In an electric-lift drone, two copper bars share out battery current at 51.8 V, with peaks of 480 A. This part carries and insulates them on a metal tray.

Coordinates are in mm: x from the plus bar's centreline, y from the aircraft's.

- Bars: 16 wide and 3 thick, along y, at x = 0 and 64.
- M5 terminals are brass press-in inserts, 7 across and 8 deep, with a collar 11 across and 1 high.
- Plus bar: y = ±10, ±30, ±50, 70. Minus bar: ±18, ±38, ±52, 78.
- Flat fuses run from the plus bar to single terminals at x = 30, y = ±10, ±30, 70.
- M3 screws into the tray: (18, -66), (50, -66), (50, 70). Keep clear of screw tips at (39, ±62.5).
- A cover stands on M3 posts at (15, -20) and (15, 60).
- The terminals get warm and must stay tight. 60 a year.

Terminals on plastic loosen when the plastic creeps under heat and pressure. Here every joint is clamped on the brass collar of its insert, and the block only holds the inserts in place. Phenolic laminate insulates, stands the warmth and mills cleanly. At 60 a year it needs no mould.

The block is 85 × 160 × 13 mm. Each bar lies in a channel 16.4 mm wide, which stops it from turning when a screw is tightened. The channels are 3 mm deep, the bar's thickness. The bar's top therefore ends level with the collars of the single terminals, and the fuses lie flat.

Under a channel the 8 mm insert holes still leave 2 mm of laminate above the metal tray. Three windows between the rows take out weight. Plain holes hold the block to the tray and clear the screw tips, and two M3 threads take the cover's posts.

The model, in CadQuery:

```python
"""Bus base. The insulating block of the lift bus, with a channel for each copper bar. Every terminal is clamped on the collar of a brass insert, so no plastic lies in a contact.

Here the plus bar's centreline lies at x = -204, so x is the brief's less 204; y is the brief's, and z runs up from the tray.
"""

import cadquery as cq

PITCH = {2: 0.4, 2.5: 0.45, 3: 0.5, 4: 0.7, 5: 0.8, 6: 1}  # ISO 261 coarse
CLEAR = {2: 2.4, 3: 3.4, 4: 4.5, 5: 5.5, 6: 6.6}  # ISO 273 medium
SIDES = (-1, 1)  # left, right
RECTIFIER_AT, RECTIFIER_SIZE = (-165, 0), (115, 50, 20)  # crosswise under the tray, which takes its heat
UNIT_LUG = 5  # from a boxed unit's end to the screw in its lug
BUS_BASE_H = 13
BUS_T = 3
BUS_WIDTH = 16
BUS_Y0 = -72
BUS_Y1 = 88
PLUS_X = -204
MINUS_X = -140
FUSE_SPAN = 30
PLUS_ROWS = {"pack": (-50, 50), "motor": (-30, -10, 10, 30), "starter": (70,)}  # y of the terminals
MINUS_ROWS = {"pack": (-52, 52), "motor": (-38, -18, 18, 38), "starter": (78,)}
TERMINAL_D = 7
TERMINAL_DEPTH = 8


def drill(body, points, z, d, depth):
    """Plain holes, down from the height z."""
    return body.cut(cq.Workplane("XY", origin=(0, 0, z)).pushPoints(points).circle(d / 2).extrude(-depth))


FUSED_X, FUSE_YS = PLUS_X + FUSE_SPAN, PLUS_ROWS["motor"] + PLUS_ROWS["starter"]
PLUS_YS, MINUS_YS = ([y for row in rows.values() for y in row] for rows in (PLUS_ROWS, MINUS_ROWS))
BUS_X0, BUS_X1 = PLUS_X - BUS_WIDTH / 2 - 2, MINUS_X + BUS_WIDTH / 2 + 3
BUS_SCREWS = [(PLUS_X + 18, BUS_Y0 + 6), (MINUS_X - 14, BUS_Y0 + 6), (MINUS_X - 14, 70)]  # beyond the ends of the rectifier, which lies under the tray
RECTIFIER_SCREWS = [(RECTIFIER_AT[0], RECTIFIER_AT[1] + side * (RECTIFIER_SIZE[0] / 2 + UNIT_LUG)) for side in SIDES]
GUARD_POSTS = [(PLUS_X + FUSE_SPAN / 2, y) for y in (-20, 60)]
BUS_WINDOWS = [((MINUS_X - 17, 4), 13, 112, 6), *(((PLUS_X + 16.5, y), 13, length, 6) for y, length in ((20, 68), (-43, 34)))]

base = (
    cq.Workplane("XY")
    .center((BUS_X0 + BUS_X1) / 2, (BUS_Y0 + BUS_Y1) / 2)
    .rect(BUS_X1 - BUS_X0, BUS_Y1 - BUS_Y0)
    .extrude(BUS_BASE_H)
    .edges("|Z")
    .fillet(1)
)
for at, length, height, radius in BUS_WINDOWS:
    base = base.cut(cq.Workplane("XY").center(*at).rect(length, height).extrude(BUS_BASE_H).edges("|Z").fillet(radius))

for x in (PLUS_X, MINUS_X):
    base = base.cut(
        cq.Workplane("XY", origin=(x, (BUS_Y0 + BUS_Y1) / 2, BUS_BASE_H))
        .rect(BUS_WIDTH + 2 * 0.2, BUS_Y1 - BUS_Y0)
        .extrude(-BUS_T)
    )

for x, ys, drop in ((PLUS_X, PLUS_YS, BUS_T), (MINUS_X, MINUS_YS, BUS_T), (FUSED_X, FUSE_YS, 0)):
    base = drill(base, [(x, y) for y in ys], BUS_BASE_H - drop, TERMINAL_D, TERMINAL_DEPTH)
base = drill(base, BUS_SCREWS + RECTIFIER_SCREWS, BUS_BASE_H, CLEAR[3], BUS_BASE_H)  # two of them clear the tips of the rectifier's screws

# the core of a tapped hole runs three pitches past its thread
base = drill(base, GUARD_POSTS, BUS_BASE_H, 3, 6)
base = drill(base, GUARD_POSTS, BUS_BASE_H, 3 - PITCH[3], 6 + 3 * PITCH[3])

result = base
```
